Between a motor's rear housing and its lid, keep out spray and dust to IP64 at up to 100 °C. Both faces are flat, and stops hold them 0.8 mm apart. From the shaft axis, the faces are 90 mm square with 15.5 mm recessed corners. The opening inside is 83 mm across and 53 mm wide at the recessed corners, and steps in to 37.5 mm at six bosses, 16.5 to 26.5 mm off the centre lines. Seen from the shaft end, two bosses stand on each upright side, one at the right of the top and one at the left of the bottom. In the same view, M3 screws pass at (41.3, -21) and 4 mm stop studs stand at (41.8, -26.5), both repeated every 90 degrees. Neither the screw holes nor the studs may open a leak. The yearly need is 5,000.

The joint is flat and the stops fix its gap, so a sheet gasket cut on a steel-rule die is enough. NBR of 50 Shore A, 1 mm thick, is squeezed by a fifth to 0.8 mm. It is near its heat limit at 100 °C, so its set has to be tested.

The inside follows the opening. The outside is 89.6 mm across, 0.2 mm inside the housing on each side. That leaves 3.3 mm of rubber on the long flats.

At each screw the outer corner is cut away, screw and stud together, and the rubber passes inside them. No hole then crosses the seal, and the studs meet bare metal. The narrowest place is beside the screws: from 37.5 to 39.6 mm, or 2.1 mm.

The part in CadQuery (millimetres):

```python
"""Cover gasket. NBR of 50 Shore A, squeezed by a fifth; it runs inside the screws and stop studs."""

import cadquery as cq

BODY = 91
BODY_REAR = 90
NOTCH = 15.5
EDGE_R = 3
NOTCH_R = 4
GASKET_T = 1
GASKET_ACROSS = BODY_REAR - 0.4
M3_CLEAR = 3.4
ROOM = dict(flat=41.5, lobe=26.5, boss=37.5, step=16.5)  # half sizes of the housing's opening
COVER_AT = (41.3, -21)  # the screws stand like a pinwheel, one to each side


def rounded(points, height):
    """A plate with a closed outline through (x, y, corner radius)."""
    plate = cq.Workplane("XY").polyline([p[:2] for p in points]).close().extrude(height)
    for x, y, radius in points:
        plate = plate.edges(cq.selectors.NearestToPointSelector((x, y, height / 2))).fillet(radius)
    return plate


def four_ways(quarter):
    """A quarter of an outline, mirrored into all four quadrants."""
    half = quarter + [(-x, y, r) for x, y, r in quarter[::-1]]
    return half + [(-x, -y, r) for x, y, r in half]


def body_corners(across):
    """The square with four recessed corners."""
    flat, lobe, grown = across / 2, across / 2 - NOTCH, (across - BODY) / 2
    return four_ways([(flat, lobe, EDGE_R + grown), (lobe, lobe, NOTCH_R - grown), (lobe, flat, EDGE_R + grown)])


def room_corners():
    """The housing's opening, which steps in at six bosses."""
    flat, lobe, boss, step = (ROOM[k] for k in ("flat", "lobe", "boss", "step"))
    side = [(flat, step, 2), (boss, step, 1.8), (boss, lobe, 2.4)]
    right = side + [(lobe, lobe, 6.5)] + [(y, x, r) for x, y, r in side[::-1]]
    left = [(-lobe, flat, 2.5), (-lobe, lobe, 6.5)] + [(-x, y, r) for x, y, r in side[::-1]]
    return right + left + [(-x, -y, r) for x, y, r in right + left]


gasket = rounded(body_corners(GASKET_ACROSS), GASKET_T).cut(rounded(room_corners(), GASKET_T))

screw_relief = (
    cq.Workplane("XY")
    .box(NOTCH, NOTCH, GASKET_T, centered=False)
    .edges("|Z")
    .fillet(M3_CLEAR / 2)
    .translate((COVER_AT[0] - M3_CLEAR / 2, COVER_AT[1] + M3_CLEAR / 2 - NOTCH, 0))
)
for angle in (0, 90, 180, 270):
    gasket = gasket.cut(screw_relief.rotate((0, 0, 0), (0, 0, 1), angle))

result = gasket
```
